This plate holds the outer ends of a robot shoulder's linkage pivots. With the shaft's axis as datum, y rearward and z up, it sits on the 20 mm shaft and takes 10 mm pivots at (−4, −23) and (14, −27), loaded in a stall with about 6 and 5 kN. A spacer block with M5 screws at (62, −85) and (62, −97), and an M4 tie at (48, −68), hold it to the frame; the block takes 1.2 kN. A 14 mm pin passes in front on a 70 mm radius about the second pivot, from (−16, −90) up to (−42, 15). The turning yoke comes down behind, and needs all the room beyond y = 30 above z = −62. The two pivots are fixed in the plate and don't turn in it. Four a year.

Two moving bodies draw most of the outline. The plate is a head round the shaft, a neck that stays within y = 27 to let the yoke pass, and a foot that reaches back below it to the screws. The front edge stays inside the pin's path.

It is 8 mm 7075-T6. The heavier pivot presses on its hole with 6,000 N / (10 × 8 mm²) = 75 MPa, and about 8 mm of metal remains between it and each neighbouring hole. The two M5 holes have 6.5 mm between them. The head has a 22.5 mm radius, which leaves 12.5 mm round the shaft.

In the neck, about 37 mm wide, the block's 1.2 kN acts on a lever of some 68 mm and bends it to about 45 MPa.

A flat outline like this is best cut by water jet: a laser is quicker, but leaves a softened edge with fine cracks in 7075, and the load on this plate reverses. The shaft and pivot holes are then reamed in a drill jig, since they set the linkage's geometry.

The part in OpenSCAD (millimetres):

```openscad
// Support plate.

$fn = 96;

M4_CLEARANCE_D = 4.5;
M5_CLEARANCE_D = 5.5;
LEAD_IN = 0.3;
BIG_PIN_D = 10;
PLATE_T = 8;
LEVER_PIVOT = [-4, -23];
ROCKER_PIVOT = [14, -27];
SHAFT_D = 20;
SHAFT_BOSS_R = 22.5;
BAR_Y = [54, 70];
BAR_Z = [-79, -103];
BAR_SCREWS = [for (z = [-85, -97]) [(BAR_Y[0] + BAR_Y[1]) / 2, z]];
TIE_ROD = [48, -68];
eps = 0.01;

// A hole that goes through, down from z = 0.
module bore(places, d, depth) {
    for (p = places)
        translate([p[0], p[1], -depth - eps])
            cylinder(d = d, h = depth + 2 * eps);
}

// A close hole that goes through, with a lead-in at both ends.
module ream(places, d, depth) {
    r = d / 2;
    for (p = places)
        translate([p[0], p[1], 0])
            rotate_extrude()
                polygon([
                    [0, eps], [r + LEAD_IN + eps, eps], [r, -LEAD_IN],
                    [r, LEAD_IN - depth], [r + LEAD_IN + eps, -depth - eps], [0, -depth - eps]
                ]);
}

function unit(v) = v / norm(v);

// The arc that rounds corner p, between its neighbours a and b.
function corner_arc(a, p, b, r) =
    let (
        u = unit(p - a),
        v = unit(b - p),
        turn = atan2(u[0] * v[1] - u[1] * v[0], u * v),
        side = turn > 0 ? 1 : -1,
        start = p - u * r * tan(abs(turn) / 2),
        centre = start + side * r * [-u[1], u[0]],
        from = atan2(start[1] - centre[1], start[0] - centre[0]),
        steps = max(2, ceil($fn * abs(turn) / 360))
    )
    [for (i = [0 : steps]) centre + r * [cos(from + turn * i / steps), sin(from + turn * i / steps)]];

// A face from (u, v, radius) corners.
module outline(corners) {
    n = len(corners);
    points = [for (c = corners) [c[0], c[1]]];
    polygon([
        for (i = [0 : n - 1])
            each corner_arc(points[(i + n - 1) % n], points[i], points[(i + 1) % n], corners[i][2])
    ]);
}

// The corners of the head and neck, from behind the neck, over the shaft, to its front.
support_head = [
    [TIE_ROD[0] + 8, BAR_Z[0], 3],
    [TIE_ROD[0] + 8, TIE_ROD[1] + 6, 6],
    [27, TIE_ROD[1] + 4, 6],
    [27, -16, 8],
    [SHAFT_BOSS_R, -9, 8],
    [SHAFT_BOSS_R, SHAFT_BOSS_R, SHAFT_BOSS_R - 0.5],
    [-SHAFT_BOSS_R, SHAFT_BOSS_R, SHAFT_BOSS_R - 0.5],
    [-SHAFT_BOSS_R, -12, 15],
    [-12, -34, 15],
    [-7, -70, 20]
];

support_foot = [
    [-7, -84, 6],
    [30, BAR_Z[1] - 8, 8],
    [BAR_Y[1], BAR_Z[1] - 8, 6],
    [BAR_Y[1], BAR_Z[0], 3]
];

module support_holes() {
    translate([0, 0, PLATE_T / 2]) {
        ream([[0, 0]], SHAFT_D, PLATE_T);
        ream([LEVER_PIVOT, ROCKER_PIVOT], BIG_PIN_D, PLATE_T);
        bore([TIE_ROD], M4_CLEARANCE_D, PLATE_T);
        bore(BAR_SCREWS, M5_CLEARANCE_D, PLATE_T);
    }
}

module plate() {
    rotate([90, 0, 90])
        difference() {
            linear_extrude(height = PLATE_T, center = true)
                outline(concat(support_head, support_foot));
            support_holes();
        }
}

plate();
```
